Two of these link the cranks of a miniature Stirling engine to its piston and its displacer, so 60,000 are needed a year. The upper end turns on a 2.6 mm crankpin between webs 2.5 mm apart, circling at a 3 mm radius. The lower end swings on a 1.2 mm pin across a fork whose slot is 1.2 mm wide and runs 2 mm below the pin's centre. Pin centres are 31 mm apart. It pushes and pulls with up to 3 N, runs unoiled, and should add almost no weight or friction.

For 3 N, a length of 1 mm stainless wire is enough, and a wire former makes the whole rod in one go. It fits the 1.2 mm slot with 0.2 mm to spare.

Each end is curled into an eye with 0.1 mm of play: 2.7 mm inside at the top and 1.3 mm at the bottom. An open hook would bear only in pull, so the wire runs on past the line of thrust until it is 0.1 mm from the shank. The lower eye's outer radius is 1.65 mm, inside the 2 mm throat.

The eyes curl to opposite sides, and the shank runs straight from one to the other, crossing the line between the pins at 5.6°. The worst bending is beside the big eye: 3 N × 1.85 mm = 5.6 N mm, or 57 MPa in 1 mm wire.

CAD program (OpenSCAD, mm):

```openscad
// Connecting rod. Small eye at the origin, big eye at y = ROD_L; they curl to opposite sides of the shank.

$fn = 96;
eps = 0.01;

JOURNAL_D = 2.6;                            // of a crankpin, between its webs
WIRE_D = 1;
ROD_L = 31;
EYE_PLAY = 0.1;
EYE_GAP = 0.1;                              // each eye closes to this gap from the shank
FORK_PIN_D = 1.2;
BIG_EYE_R = (JOURNAL_D + EYE_PLAY + WIRE_D) / 2;
SMALL_EYE_R = (FORK_PIN_D + EYE_PLAY + WIRE_D) / 2;
SHANK_LEAN = asin((BIG_EYE_R + SMALL_EYE_R) / ROD_L);

// An eye runs on past the line of thrust until it all but meets the shank, so it bears in push as in pull.
function eye_wrap(r) = 360 - acos((r - WIRE_D / 2 - EYE_GAP) / (r + WIRE_D / 2));

small_wrap = eye_wrap(SMALL_EYE_R);
big_wrap = eye_wrap(BIG_EYE_R);
big_start = SHANK_LEAN + 180;               // where the shank runs into the big eye
shank_l = ROD_L * cos(SHANK_LEAN);

module eye(r, wrap) {
    rotate_extrude(angle = wrap)
        translate([r, 0])
            circle(d = WIRE_D);
}

module shank() {
    rotate(SHANK_LEAN)
        translate([SMALL_EYE_R, -eps, 0])
            rotate([-90, 0, 0])
                cylinder(d = WIRE_D, h = shank_l + 2 * eps);
}

union() {
    rotate(SHANK_LEAN - small_wrap)
        eye(SMALL_EYE_R, small_wrap);
    shank();
    translate([0, ROD_L, 0])
        rotate(big_start - big_wrap)
            eye(BIG_EYE_R, big_wrap);
}
```
